Each sprung wheel station of a tracked carrier has a bell crank made of two parallel members. This is one of them. Positions are from the pivot, toward the wheel and upward.

- Pivot: M8 bolt at 0, 0.
- Wheel axle: 12 mm, at 68, -61.
- Tie bolt: M8, at 58, 30.
- Shock bolt: M8, at 51, 74, with 24 mm washers.
- 14 mm sleeves keep the pair 43 mm apart at the bolts.
- Wheel hubs leave 10.5 mm outside that gap on each side, partly for a spacer.
- A mirrored crank swings in the same plane, its pivot 32 mm away.
- In a laden turn, 320 N pushes the axle sideways, shared by both members.
- Bolted joints must not settle. Mud and stones.
- 4,000 a year, for either side.

Side load sets the thickness. Each plate takes 160 N over the 91 mm from pivot to axle and is held at both ends, so it bends by 160 x 91 / 2 = 7.3 Nm. Across the pivot hole, 17.5 x 4² / 6 = 47 mm³ gives about 155 MPa as a first estimate. At 3 mm it would be about 280 MPa, so I choose 4 mm S355.

The outline is four round bosses joined by hollow edges, which avoids sharp inner corners. The pivot boss has a 13 mm radius, leaving 6 mm to the mirrored crank. The shock boss has 12 mm, to match its washer, and the axle boss 16 mm.

Laser cutting makes the outline, three 8.5 mm holes and one 12.3 mm hole together. A flat plate can be turned over for either side. It is powder coated with the bolt seats masked, so that the bolts clamp bare steel and stay tight.

The part in build123d (millimetres):

```python
"""Crank plate. Four round bosses, joined by hollow edges."""

import math
from build123d import *

CRANK_T = 4
CRANK_AXLE, CRANK_TIE, CRANK_EYE = (68, -61), (58, 30), (51, 74)
CRANK_BOSSES = [((0, 0), 13, 150), (CRANK_AXLE, 16, 200), (CRANK_TIE, 12, 70), (CRANK_EYE, 12, 75)]  # centre, radius, hollow to the next boss
BOLT_HOLE = 8.5
AXLE_HOLE = 12.3


def polar(r, degrees):
    return Vector(r * math.cos(math.radians(degrees)), r * math.sin(math.radians(degrees)))


def bearing_of(v):
    return math.degrees(math.atan2(v.Y, v.X))


bosses = [(Vector(c), r, hollow) for c, r, hollow in CRANK_BOSSES]
hollows = []
for (a, ra, r), (b, rb, _) in zip(bosses, bosses[1:] + bosses[:1]):
    span = (b - a).length
    centre = a + polar(ra + r, bearing_of(b - a) - math.degrees(math.acos(((ra + r) ** 2 + span ** 2 - (rb + r) ** 2) / (2 * (ra + r) * span))))
    hollows.append((centre + (a - centre).normalized() * r, centre + (b - centre).normalized() * r, r))
with BuildPart() as plate:
    with BuildSketch():
        with BuildLine():
            for k, (start, end, r) in enumerate(hollows):
                RadiusArc(start, end, r)
                centre, boss, _ = bosses[k]
                on, off = bearing_of(hollows[k - 1][1] - centre), bearing_of(start - centre)
                CenterArc(centre, boss, on, (off - on) % 360)
        make_face()
        with Locations((0, 0), CRANK_TIE, CRANK_EYE):
            Circle(BOLT_HOLE / 2, mode=Mode.SUBTRACT)
        with Locations(CRANK_AXLE):
            Circle(AXLE_HOLE / 2, mode=Mode.SUBTRACT)
    extrude(amount=CRANK_T)

result = plate.part
```
